The drone's legs come apart in two for transport, and this part makes the joint. Both halves are carbon tubes, 16 mm outside, and they meet end to end. Take that meeting point as zero.

The upper tube stays in the part for good. The lower one is pushed in and pulled out by hand at every site. It has a 3.1 mm cross hole 12 mm below zero, in the plane in which the leg bends. A ring-head M3 screw, 22 mm long under the head, passes through this hole and must be held by your part, since there is no room for a loose nut.

The leg leans 32° from upright, and its foot is 442 mm from the joint, measured along the leg. A hard landing pushes up on the foot with 140 N. Grit and dry weather. 200 a year.

At the meeting point neither tube carries bending, so the sleeve takes it all: 140 × sin 32° × 0.442 = 33 N m. A tube of 22.2 mm outside and 16.1 mm bore has a section modulus of 777 mm³, which gives 42 MPa, or about 52 MPa across the holes for the screw. 6061-T6 carries that easily.

22.2 mm is a stock size (7/8 in), so the piece is sawn from tube, sized and chamfered in a collet, and cross-drilled in a jig.

It is 80 mm long: 30 mm up, where the tube is bonded, and 50 mm down, where it only slides and needs more guidance. The 0.1 mm of play serves both the adhesive and the sliding fit. The near wall has a 3.4 mm hole for the screw, and the far wall, 3 mm thick, is tapped M3. Chamfers of 0.5 mm lead the tube in.

The model, in build123d:

```python
"""Leg sleeve. z runs up the leg from its pivot; the two tubes meet at z = -195."""

from build123d import *

CLEAR = {2: 2.4, 2.5: 2.9, 3: 3.4, 4: 4.5, 5: 5.5}  # ISO 273 medium
LEAD_IN = 0.5
BOND = 0.1  # play on the diameter of a bonded tube
LEG_D = 16
SLEEVE_D = 22.2
SLEEVE_FROM = 165
SLEEVE_TO = 245
LEG_LOCK_AT = 207
LEG_LOCK_D = 3
DOWN = (Align.CENTER, Align.CENTER, Align.MAX)


def drilled(d, depth):
    """A hole down from each current location."""
    Cylinder(d / 2, depth, align=DOWN, mode=Mode.SUBTRACT)


def facing(at, way):
    """A location whose z points along way."""
    return Plane(at, z_dir=way).location


def contour(steps):
    """The closed (radius, z) section of a turned piece from corners (diameter, z) or (diameter, z, chamfer)."""
    corners, points = [Vector(s[0] / 2, s[1]) for s in steps], []
    for k, (step, corner) in enumerate(zip(steps, corners)):
        sides = (corners[k - 1], corners[(k + 1) % len(steps)])
        points += [corner + (side - corner).normalized() * step[2] for side in sides] if len(step) == 3 else [corner]
    return [(p.X, p.Y) for p in points]


def turned(steps):
    """Adds the solid of revolution about z with that section."""
    with BuildSketch(Plane.XZ, mode=Mode.PRIVATE) as section:
        Polygon(*contour(steps), align=None)
    revolve(section.sketch, Axis.Z)


LEG_SLEEVE = [(LEG_D + BOND, -SLEEVE_TO, LEAD_IN), (SLEEVE_D, -SLEEVE_TO, LEAD_IN), (SLEEVE_D, -SLEEVE_FROM, LEAD_IN), (LEG_D + BOND, -SLEEVE_FROM, LEAD_IN)]

with BuildPart() as sleeve:
    turned(LEG_SLEEVE)
    with Locations(facing((SLEEVE_D / 2, 0, -LEG_LOCK_AT), (1, 0, 0))):
        drilled(LEG_LOCK_D, SLEEVE_D)  # M3 in the far wall
        drilled(CLEAR[LEG_LOCK_D], SLEEVE_D / 2)

result = sleeve.part
```
